- **Purpose:** in a floating coolant nose, carry the valve spring, back up the nose's flange and slide with it on the housing floor.
- **Floor (datum, height 0):** smooth turned steel with a 9.5 mm flow hole, edge broken to 9.9 mm. Travel 1.15 mm in any direction.
- **Nose above:** 12.6 mm bore opening into a 21 mm recess whose roof is at 2.05 mm. The nose needs 0.15 mm of end play.
- **O-ring:** 16 × 2.5 mm, in that recess round this part, which must form the inner wall of its groove. Fill 85% at most.
- **Spring:** 10.5 mm outside, 8.8 mm inside, resting at 1.2 mm with 11 to 18 N.
- **Valve:** its tail comes down to 6.9 mm.
- **Side push:** about 40 N at the nose tip, 31 mm ahead of the flange, tries to cock it; the flange must still slide.
- **Flow:** 6 l/min of water or glycol, 38 mm² or more, up to 65 °C.
- **Quantity:** 100,000 a year.

A cocked flange presses hard on one edge of this part, so low friction decides the material: PTFE with 25% carbon against creep and wear. It is turned from rod, and the sliding side is faced in a second chucking.

The shoulder is 1.9 mm thick, which leaves the 0.15 mm of end play under the recess roof. It should hold 0.02 mm. At 14.8 mm across it leaves the O-ring a groove 3.1 mm wide. The ring's 4.9 mm² then fills 83% of the 3.1 × 1.9 mm section with the nose fully back.

A 12.5 mm spigot rises to 3.2 mm and enters the nose's bore with 0.1 mm of play, so nose and seat move together. It ends well below the valve's tail.

The spring stands in a 10.9 mm pocket on a 1.2 mm floor. The 8.5 mm hole passes 57 mm² and leaves a ledge 1.2 mm wide for the end coil.

The model, in OpenSCAD:

```openscad
// Spring seat.

$fn = 96;

BREAK = 0.2;  // edge break
PLAY = 0.1;  // of the spigot in the nose's bore, on the diameter
END_PLAY = 0.15;  // of the nose's flange
FACE_RING = [16, 2.5];  // O-ring: bore, cord
FACE_GLAND = 2.05;  // 18% squeeze with the nose fully forward
FACE_GROOVE_W = 3.1;
RECESS_D = FACE_RING[0] + 2 * FACE_RING[1];
NOSE_BORE = 12.6;
POPPET_SKIRT_BORE = 10.9;
POPPET_D = NOSE_BORE - PLAY;
SEAT_L = 3.2;
SEAT_HOLE = 8.5;
SEAT_FLOOR_T = 1.2;
SEAT_D = RECESS_D - 2 * FACE_GROOVE_W;
SEAT_T = FACE_GLAND - END_PLAY;

// Outline of the pocket in which a spring sits: seat, wall, lead-in.
function skirt(hole, bore, seat_at, end) =
    [[hole, seat_at], [bore, seat_at], [bore, end - BREAK], [bore + 2 * BREAK, end]];

function reverse(list) = [for (i = [len(list) - 1 : -1 : 0]) list[i]];

SEAT_LINE = [
    [SEAT_D, 0],
    [SEAT_D, SEAT_T],
    [POPPET_D, SEAT_T],
    [POPPET_D, SEAT_L - BREAK],
    [POPPET_D - 2 * BREAK, SEAT_L]
];
SEAT_SKIRT_LINE = skirt(SEAT_HOLE, POPPET_SKIRT_BORE, SEAT_FLOOR_T, SEAT_L);

// Half section between an outer and an inner outline, given as [diameter, z].
module section(outer, inner) {
    polygon([for (p = concat(outer, reverse(inner))) [p[0] / 2, p[1]]]);
}

rotate_extrude()
    section(SEAT_LINE, concat([[SEAT_HOLE, 0]], SEAT_SKIRT_LINE));
```
